A generator's rotor shaft takes its drive from a pair of thin flexible discs, 3 mm thick together, and needs a hub that joins them to the shaft and passes 336 N·m at 1,800 rpm, with peaks of 370. With the shaft's shoulder as datum, the ground seat is 60.04 mm in diameter and carries a key 18 mm wide and 56 mm long, centred 35 mm from the shoulder and standing 4 mm proud; the discs bear on the hub 71.6 mm from the shoulder and are held by six M12 × 25 bolts on a 126 mm circle, put in from the discs' side. The discs must run square to the shaft, and 1,200 hubs are needed a year.

This hub is a flange for the discs and a long boss for the shaft, all of it round, so I turn it from a sawn slug of C45. Bore and disc face are cut in one chucking, which makes them square to each other.

The bore is 60.00 mm and shrinks onto the seat with 0.04 mm of grip. With a 100 mm boss that presses at about 45 MPa. At a friction of 0.12 it holds 0.12 × 45 × π × 60 × 68 × 30 mm, about 2,000 N·m less the keyway's share, so the key is a reserve. If the key did carry the peak alone, 12,300 N on 38 × 4 mm would be 81 MPa, which C45 takes. The keyway is 4.4 mm deep and clears the key's top by 0.4 mm.

The flange is 160 mm across and 22 mm thick. The bolts have exactly 22 mm left after the discs, so they use its full thread and don't stick out behind. A 4 mm radius eases the corner between flange and boss.

CAD program (build123d, mm):

```python
"""Drive hub. The discs bear on z = 0, and the shaft's shoulder, the brief's datum, lies at z = 71.6."""

import math
from build123d import *

X = Vector(1, 0, 0)
Y = Vector(0, 1, 0)
STANDING = (Align.CENTER, Align.CENTER, Align.MIN)
CUT = Mode.SUBTRACT
ENGINE_X, CRANK_Z = 390, 900
SAE_X = 620  # the engine's flywheel housing ends here, 35 mm from the shaft's shoulder; places along the shaft are measured from it
DISC_DEPTH = 39.6
DISC_T, HUB_CIRCLE, HUB_D, HUB_FLANGE, HUB_BOSS = 1.5, 126, 160, 22, 100
HUB_KEY = (56, 18, 11)
KEYWAY = 4.4
HUB_AT = 2 * DISC_T - DISC_DEPTH
STACK_AT = 210
STACK_L = 240
EXCITER_AT = 570
BEARING_AT = 680
BEARING = (40, 90, 23)
SEATS = {"hub": (60, 35), "fan": (66, 105), "collar": (80, STACK_AT), "core": (70, STACK_AT + STACK_L), "neck": (62, EXCITER_AT), "exciter": (55, 635),
         "shoulder": (52, BEARING_AT), "bearing": (BEARING[0], BEARING_AT + BEARING[2])}  # diameter, where it ends


def seat(at, out, along=None):
    """A place whose z points along out, and whose x along along."""
    return Plane(origin=at, x_dir=along, z_dir=out).location


def on_shaft(s):
    return seat((ENGINE_X + SAE_X + s, 0, CRANK_Z), X, Y)


def ring_of(place, circle, count, start=0):
    return [place * Rot(0, 0, start + 360 * k / count) * Pos(circle / 2, 0, 0) for k in range(count)]


def behind(places, grip):
    """These places moved back by grip and turned over: here, where the bolts' heads sit on the discs."""
    return [p * Pos(0, 0, -grip) * Rot(180, 0, 0) for p in places]


HUB_BOLTS = behind(ring_of(on_shaft(HUB_AT), HUB_CIRCLE, 6), 2 * DISC_T)


def profile(corners):
    """A face from corners (x, y), or (x, y, radius) where one is rounded."""
    points, runs = [Vector(c[0], c[1]) for c in corners], []
    for k, (p, c) in enumerate(zip(points, corners)):
        if len(c) < 3:
            runs.append([p])
            continue
        a, b = (points[k - 1] - p).normalized(), (points[(k + 1) % len(points)] - p).normalized()
        half = math.radians(a.get_angle(b)) / 2
        runs.append([p + a * (c[2] / math.tan(half)), p + (a + b).normalized() * (c[2] / math.sin(half) - c[2]), p + b * (c[2] / math.tan(half))])
    edges = []
    for run, after in zip(runs, runs[1:] + runs[:1]):
        if len(run) > 1:
            edges.append(Edge.make_three_point_arc(*run))
        if (after[0] - run[-1]).length > 1e-6:
            edges.append(Edge.make_line(run[-1], after[0]))
    return Face(Wire(edges))


def turned(corners, mode=Mode.ADD):
    """A section of (radius, z) revolved about z."""
    revolve(Plane.XZ * profile(corners), Axis.Z, mode=mode)


def block(xs, ys, zs, r=0, mode=Mode.ADD):
    """A box between limits, all its edges rounded by r."""
    box = Solid.make_box(*(abs(b - a) for a, b in (xs, ys, zs)), Plane((min(xs), min(ys), min(zs))))
    add(box.fillet(r, box.edges()) if r else box, mode=mode)


def holes(place, fasteners, d, depth=12):
    """Holes in the piece that stands at place, under the fasteners' heads."""
    with Locations(*[place.inverse() * p * Pos(0, 0, -depth) for p in fasteners]):
        Cylinder(d / 2, depth, align=STANDING, mode=CUT)


r, length = SEATS["hub"][0] / 2, SEATS["hub"][1] - HUB_AT
with BuildPart() as part:
    turned([(r, 0), (HUB_D / 2 - 1, 0), (HUB_D / 2, 1), (HUB_D / 2, HUB_FLANGE - 1), (HUB_D / 2 - 1, HUB_FLANGE), (HUB_BOSS / 2, HUB_FLANGE, 4),
            (HUB_BOSS / 2, length - 1), (HUB_BOSS / 2 - 1, length), (r + 1, length), (r, length - 1)])
    block((0, r + KEYWAY), (-HUB_KEY[1] / 2, HUB_KEY[1] / 2), (0, length), mode=CUT)
    holes(on_shaft(HUB_AT), HUB_BOLTS, 12, HUB_FLANGE + 2 * DISC_T)

result = part.part
```
